A rubber lip wipes dust from the raceways at each end of a ball guide. It needs a stiff backing to which it is bonded, and that backing is the job here. Quantity: 6,000 a year.

From the guide's centre line at ball-centre height: the backing lies on a plastic end cover 22.4 wide that reaches from 4 below to 2.7 above. Two M2 screws at 3.3 either side, 1.7 below, pass through backing and cover and press both onto the guide.

A table slides past with its channel 23.4 wide and its roof 3 above. Underneath is a seat 22.6 wide with its floor 4.5 below and walls 1 high. Only the rubber may touch the table. Length is scarce: backing and rubber together get 1.6. Expect grease, some moisture and -10 to 60 °C.

The plate only has to stay flat under two screws and hold the rubber, so 0.5 mm sheet is enough and leaves most of the length to the lip. Stainless 304 resists the moisture without a coating that would have to survive vulcanising.

It is a flat blank, so holes and outline are stamped together. The outline follows the cover, 22.4 by 6.7 mm. That leaves 0.5 to each side of the table's channel, 0.3 to its roof and 0.5 to the floor below.

The lower corners are bevelled by 0.6 × 1.5 to keep off the seat's walls, and all corners are rounded by 0.5. The 2.2 mm screw holes leave 1.2 mm to the lower edge, more than twice the sheet's thickness, which a punch can cut cleanly.

The model, in OpenSCAD:

```openscad
// Scraper plate. x = 0 lies on the end cover, y = 0 is the guide's centre line, and ball-centre height is z = 21.

$fn = 96;

CLEAR_2 = 2.2;  // clearance hole
BALL_Y = 11.5;
RACE_GAP = 0.4;  // between block and table
BLOCK_W = 2 * BALL_Y - RACE_GAP;
COVER_SCREW_Y = 3.3;
COVER_SCREW_Z = 19.3;
COVER_W = BLOCK_W - 0.2;
COVER_Z = [17, 23.7];
COVER_R = 0.5;
// the lower corners keep off the walls of the block's seat
COVER_BEVEL_W = 0.6;
COVER_BEVEL_H = 1.5;
SCRAPER_T = 0.5;
SIDES = [-1, 1];

// A closed outline from its half on +y.
function both_halves(half) =
    concat(half, [for (i = [len(half) - 1 : -1 : 0]) [-half[i][0], half[i][1]]]);

function cover_corners(top) =
    let (side = COVER_W / 2, low = COVER_Z[0])
    both_halves([[side - COVER_BEVEL_W, low], [side, low + COVER_BEVEL_H], [side, top]]);

// What covers the end of the guide block.
module cover_outline(top) {
    offset(r = COVER_R)
        offset(delta = -COVER_R)
            polygon(cover_corners(top));
}

module plate() {
    rotate([90, 0, 90])
        linear_extrude(height = SCRAPER_T)
            difference() {
                cover_outline(COVER_Z[1]);
                for (s = SIDES)
                    translate([s * COVER_SCREW_Y, COVER_SCREW_Z])
                        circle(d = CLEAR_2);
            }
}

plate();
```
